Between an actuator's body and its motor plate, 25 mm apart, a housing must hold the screw's bearings against 1.3 kN either way and act as the piston's rear stop, hit with 1.7 kN on a ring of 16 to 20 mm diameter at -2 mm; zero is the body's rear face, positive toward the motor. The body is 40 mm square with a 22 mm bore and four M6 threads, 16 mm deep, on a 28 mm square; the bearing pair is 16 mm in diameter, from -0.5 to 9.5 mm, and is held by an M20 x 1 ring threaded from 11.5 to 15.5 mm. A 16 mm coupling turns behind it, with an M3 set screw at 17.6 mm to be reached from above, and the plate has a 21.97 mm spigot, 2 mm long, and four M3 holes spaced 31 mm across and 9 mm up; 3,000 a year, indoors.

The outline repeats the body's, so at 3,000 a year I saw blanks from a hollow 6061 extrusion and mill the ends and the inside.

In front, a 21.97 mm spigot enters the body by 2 mm and its face is the piston's stop. The bearings go in from the rear against a shoulder 1.5 mm thick, open to 13.5 mm. At 1.3 kN it shears at 1300 / (π x 16 x 1.5) = 17 MPa. Seat, M20 x 1 thread and the 22 mm register for the plate are all cut from the rear, so they share one axis.

M6 x 30 bolts go through to the body. Their heads lie in open corner pockets 8.5 mm deep, sunk 2.5 mm below the face, so the plate can sit flat. The plate's M3 threads lie between the pockets.

A 5 mm hole in the top leads to the coupling's set screw. Its outer 6 mm is opened to 6 mm diameter for a rubber stopper.

CAD program (build123d, mm):

```python
"""Adapter."""

from build123d import *

EDGE = 0.3  # chamfer of the spigot, the bearing seat and the plate's register
SPIGOT_PLAY = 0.03  # taken off every spigot
SPIGOT = 2  # length of the spigot
M3 = 3
M3_PITCH = 0.5
M6_CLEAR = 6.6
FINE_PITCH = 1  # of the M20 thread, which takes thread locker
BODY_WIDTH, BODY_LENGTH = 40, 62
BODY_CORNER_D, CORNER_BLEND = 52, 3
BOLT_PITCH = 28
BORE = 22
BEARING_D = 16
BEARING_WIDTH = 5
BEARING_SEAT = BEARING_D + 0.01
SHOULDER, SHOULDER_BORE = 1.5, 13.5
RETAINER_THREAD = 20
RETAINER_LENGTH = 6
ADAPTER_LENGTH = 25
POCKET_RADIUS, POCKET_DEPTH = 5.5, 8.5  # corner pockets for the bolt heads
ACCESS_D, ACCESS_AT = 6, 18.5  # way to the set screw of the screw's hub
ACCESS_THROAT = 5
ACCESS_STEP = 6
PLATE_SCREWS = (31, 9)  # spacing across and up
PLATE_HOLES = [(sx * PLATE_SCREWS[0] / 2, sy * PLATE_SCREWS[1] / 2) for sx, sy in ((1, 1), (-1, 1), (-1, -1), (1, -1))]
PLATE_THREAD_DEPTH = 7
PILOT_D = 22
X_BEARING = BODY_LENGTH - SPIGOT + SHOULDER
X_SPACER = X_BEARING + 2 * BEARING_WIDTH
RETAINER_AT = X_SPACER - BODY_LENGTH
CHAMBER_AT = RETAINER_AT + RETAINER_LENGTH
SEAT_END = RETAINER_AT - 1
ADAPTER_THREAD_END = SEAT_END + 1.5 * FINE_PITCH
PLATE_DRILL_DEPTH = PLATE_THREAD_DEPTH + 3 * M3_PITCH
ON_BASE = (Align.CENTER, Align.CENTER, Align.MIN)
CUT = Mode.SUBTRACT


def cylinder(d, z0, z1, mode=Mode.ADD):
    """A round feature from z0 to z1, on the axis or at each open location."""
    with Locations((0, 0, z0)):
        Cylinder(d / 2, z1 - z0, align=ON_BASE, mode=mode)


def drill_point(d, z, way=1):
    """The 118 degree cone under a drilled hole whose full diameter ends at z."""
    with Locations(Location((0, 0, z), (0 if way > 0 else 180, 0, 0))):
        Cone(d / 2, 0, 0.3 * d, align=ON_BASE, mode=CUT)


def top_hole(d, z, inner, outer):
    """A radial hole from above, between two radii."""
    with Locations(Location((0, inner, z), (-90, 0, 0))):
        Cylinder(d / 2, outer - inner, align=ON_BASE, mode=CUT)


def rims(builder, *circles):
    """The circular edges given as (diameter, z)."""
    round_edges = builder.edges().filter_by(GeomType.CIRCLE)
    return [e for e in round_edges for d, z in circles if abs(e.radius - d / 2) < 1e-4 and abs(e.arc_center.Z - z) < 1e-4]


def square(pitch):
    """The corners of a bolt square; the first two and the last two lie on a diagonal."""
    return [(sx * pitch / 2, sy * pitch / 2) for sx, sy in ((1, 1), (-1, -1), (-1, 1), (1, -1))]


def outline(width, corner_d):
    """A square whose corners are cut by a circle and blended."""
    with BuildSketch() as shape:
        Rectangle(width, width)
        Circle(corner_d / 2, mode=Mode.INTERSECT)
        fillet(shape.vertices(), CORNER_BLEND)
    return shape.sketch


def corner_pockets(pitch, radius):
    """Four pockets round the screws of a bolt square, open to the corners."""
    with BuildSketch() as pockets:
        with Locations(*square(pitch + 2 * radius)):
            RectangleRounded(4 * radius, 4 * radius, radius)
    return pockets.sketch


spigot = BORE - SPIGOT_PLAY
with BuildPart() as adapter:
    extrude(outline(BODY_WIDTH, BODY_CORNER_D), amount=ADAPTER_LENGTH)
    cylinder(spigot, -SPIGOT, 0)
    extrude(Pos(0, 0, ADAPTER_LENGTH) * corner_pockets(BOLT_PITCH, POCKET_RADIUS), amount=-POCKET_DEPTH, mode=CUT)
    cylinder(SHOULDER_BORE, -SPIGOT, ADAPTER_LENGTH, CUT)
    cylinder(BEARING_SEAT, SHOULDER - SPIGOT, ADAPTER_LENGTH, CUT)
    cylinder(RETAINER_THREAD - FINE_PITCH, SEAT_END, ADAPTER_LENGTH, CUT)
    cylinder(RETAINER_THREAD, ADAPTER_THREAD_END, ADAPTER_LENGTH, CUT)
    cylinder(PILOT_D, CHAMBER_AT, ADAPTER_LENGTH, CUT)
    chamfer(rims(adapter, (spigot, -SPIGOT), (BEARING_SEAT, SEAT_END), (PILOT_D, ADAPTER_LENGTH)), EDGE)
    with Locations(*square(BOLT_PITCH)):
        cylinder(M6_CLEAR, 0, ADAPTER_LENGTH, CUT)
    with Locations(*PLATE_HOLES):
        cylinder(M3, ADAPTER_LENGTH - PLATE_THREAD_DEPTH, ADAPTER_LENGTH, CUT)
        cylinder(M3 - M3_PITCH, ADAPTER_LENGTH - PLATE_DRILL_DEPTH, ADAPTER_LENGTH, CUT)
        drill_point(M3 - M3_PITCH, ADAPTER_LENGTH - PLATE_DRILL_DEPTH, -1)
    top_hole(ACCESS_THROAT, ACCESS_AT, 0, BODY_WIDTH / 2)
    top_hole(ACCESS_D, ACCESS_AT, BODY_WIDTH / 2 - ACCESS_STEP, BODY_WIDTH / 2)

result = adapter.part
```
